A parts washer's pump draws cleaner through an upright steel wall inside the tank, and this part holds a foam pad, 82 x 72 x 12 mm with 10 mm corners, squeezed to about 8 mm over the intake. From the middle of the intake's 7 mm holes (8 across, 7 high, 9 mm pitch), two screws stand 52.5 mm to the left and right, each with a 5.5 mm shoulder 1.2 mm long under an 8.5 mm head; the wall is flat for 62 mm sideways and 36 mm downward, then curves away, and the tank's bottom lies 71 mm below. Up to 12 L/min of water-based cleaner with oil and grit must pass when the level is only 5 mm above that middle, the user takes the pad out for rinsing without tools, and we need 20,000 a year.

The cover has to pass 12 L/min at a low level and come off by hand. It is a pan drawn from 0.76 mm DC01 sheet, then pierced and powder-coated against the cleaner.

- **Pan.** At 9 mm deep it leaves 8.2 mm for the 12 mm foam. The squeezed pad seals on the wall and takes up the play under the screw heads. The inside, 80.5 x 70.5 mm, grips the pad's edges, so pad and cover come away together.
- **Holes.** 56 holes of 7 mm repeat the wall's pattern. At the low level four rows stay covered: 32 x 38.5 = 1,230 mm², so 12 L/min passes at 0.0002 / 0.00123 = 0.16 m/s.
- **Keyholes.** A 9.5 mm eye clears the 8.5 mm head, and a 6 mm slot above it hangs on the shoulder. Lifting the cover 10 mm frees it. The 19 mm flange leaves 2.75 mm of flat metal on both sides of each eye.

The model, in build123d:

```python
"""Filter cover. The origin lies 9 mm in front of the middle of the intake's holes; y points up and z toward the wall."""

from math import radians, tan
from build123d import *

G22 = 0.76
DIE_R = 4
FILTER_SCREW = 52.5
FILTER_HOLE = 7
FILTER_GRID = (9, 9, 8, 7)
FILTER = dict(length=82, width=72, corner=10, depth=9, edge=3, t=G22, flange=19)
KEY_SLOT = 6
KEY_EYE = 9.5
KEY_LIFT = 10
SHOULDER_D = 5.5


def section(points, t, radii=None):
    """Folded sheet of thickness t about a centre line."""
    with BuildSketch() as s:
        with BuildLine():
            FilletPolyline(*points, radius=radii or 1.5 * t)
        trace(line_width=t)
    return s.sketch


def drawn(length, width, corner, depth, edge, t, flange=0, lip=0, flare=0):
    """A drawn pan on z = 0 by its outside sizes, with an outward flange and a lip if given (turned back; onward if negative)."""
    h, inset = t / 2, edge + 1
    wall = [(-inset, h), (-h, h), (depth * tan(radians(flare)) - h, depth - h * bool(flange))]
    wall += [(flange - h, depth - h), (flange - h, depth - lip)] if lip else [(flange, depth - h)] if flange else []
    with BuildPart() as p:
        with BuildSketch(mode=Mode.PRIVATE) as plan:
            RectangleRounded(length, width, corner)
        with BuildSketch(Plane((length / 2, corner - width / 2, 0), (1, 0, 0), (0, -1, 0))):
            add(section(wall, t, [edge - h] + [DIE_R + h] * (len(wall) - 3)))
        sweep(path=plan.wire())
        with BuildSketch():
            RectangleRounded(length - 2 * inset, width - 2 * inset, corner - inset)
        extrude(amount=t)
    return p.part


def pierce(places, d, depth=8):
    with Locations(*places):
        Cylinder(d / 2, depth, mode=Mode.SUBTRACT)


def grid(pattern, x=0, y=0):
    return [Pos(x, y) * p for p in GridLocations(*pattern).local_locations]


FILTER_SCREWS = [Pos(x, 0) for x in (-FILTER_SCREW, FILTER_SCREW)]
FILTER_HOLES = [(grid(FILTER_GRID), FILTER_HOLE), ([Pos(0, -KEY_LIFT, FILTER["depth"]) * s for s in FILTER_SCREWS], KEY_EYE)]


def make_pan(sizes, holes=()):
    with BuildPart() as p:
        add(drawn(**sizes))
        for hole in holes:
            pierce(*hole)
    return p.part


with BuildPart() as p:
    add(make_pan(FILTER, FILTER_HOLES))
    with BuildSketch(Plane.XY.offset(FILTER["depth"])), Locations(FILTER_SCREWS), Locations((0, SHOULDER_D / 2)):
        SlotOverall(KEY_LIFT + KEY_SLOT / 2, KEY_SLOT, rotation=90, align=(Align.MAX, Align.CENTER))
    extrude(amount=-G22, mode=Mode.SUBTRACT)

result = p.part
```
